The rear end of a 32 mm air cylinder needs a removable closure, 1,000 a year. Take the inner face of its retaining ring (DIN 472, 34 × 1.5) as datum and measure into the cylinder.

The seat is 34.0 mm across and ends at a shoulder 3.6 mm in. Beyond that the bore is 33.2. A bought O-ring, 31.5 × 1.5, seals on the seat. The piston's rear face, which has an 11.6 mm countersink in its middle, must come to rest 6.3 mm in. Air enters from the side through a 3 mm hole centred 4.4 mm in, and has to reach the piston while it rests there.

Pressure is up to 7 bar, which pushes outward with 636 N; the piston lands with 508 N.

The closure is a disc with a central boss. The disc, 33.9 across and 3.5 thick, fits between shoulder and ring with 0.1 of end play. Its groove is 31.6 in diameter, which leaves the 1.5 mm cord a gap of 1.2 and so a squeeze of 20 %. The groove is 1.9 wide, with 0.8 mm of metal on each side.

The boss is 20 mm across and reaches 6.3 mm in. It stops the piston and leaves an open ring 2.8 mm deep round itself, into which the side hole feeds. Air can thus push on the piston from the first moment. Outside the countersink the landing face is about 184 mm², so 508 N presses with only 2.8 MPa.

That lets the plug be aluminium. It is turned from bar, with boss, groove and rim in one chucking.

The part in OpenSCAD (millimetres):

```openscad
// Bore plug. z = 0 is the outer face; the boss stops the piston and leaves the air a way behind it.

$fn = 96;

REAR_X = 102.3;
LEAD_IN = 0.4;
SEAT_DEPTH = 7.8;
RING_GROOVE_W = 1.6;
RING_LAND = 2.6;
PISTON_HOME_X = 91.8;
PLUG_D = 33.9;
PLUG_BOSS_D = 20.0;
PLUG_GROOVE_D = 31.6;
PLUG_GROOVE_W = 1.9;
PLUG_END_PLAY = 0.1;
PLUG_EDGE = 0.1;
PLUG_FACE_X = REAR_X - RING_LAND - RING_GROOVE_W;
PLUG_T = SEAT_DEPTH - RING_LAND - RING_GROOVE_W - PLUG_END_PLAY;
PLUG_L = PLUG_FACE_X - PISTON_HOME_X;

module plug() {
    rotate_extrude()
        polygon([
            [0, 0],
            [PLUG_D / 2 - PLUG_EDGE, 0],
            [PLUG_D / 2, PLUG_EDGE],
            // ring groove
            [PLUG_D / 2, (PLUG_T - PLUG_GROOVE_W) / 2],
            [PLUG_GROOVE_D / 2, (PLUG_T - PLUG_GROOVE_W) / 2],
            [PLUG_GROOVE_D / 2, (PLUG_T + PLUG_GROOVE_W) / 2],
            [PLUG_D / 2, (PLUG_T + PLUG_GROOVE_W) / 2],
            [PLUG_D / 2, PLUG_T - PLUG_EDGE],
            [PLUG_D / 2 - PLUG_EDGE, PLUG_T],
            // boss
            [PLUG_BOSS_D / 2, PLUG_T],
            [PLUG_BOSS_D / 2, PLUG_L - LEAD_IN],
            [PLUG_BOSS_D / 2 - LEAD_IN, PLUG_L],
            [0, PLUG_L]
        ]);
}

plug();
```
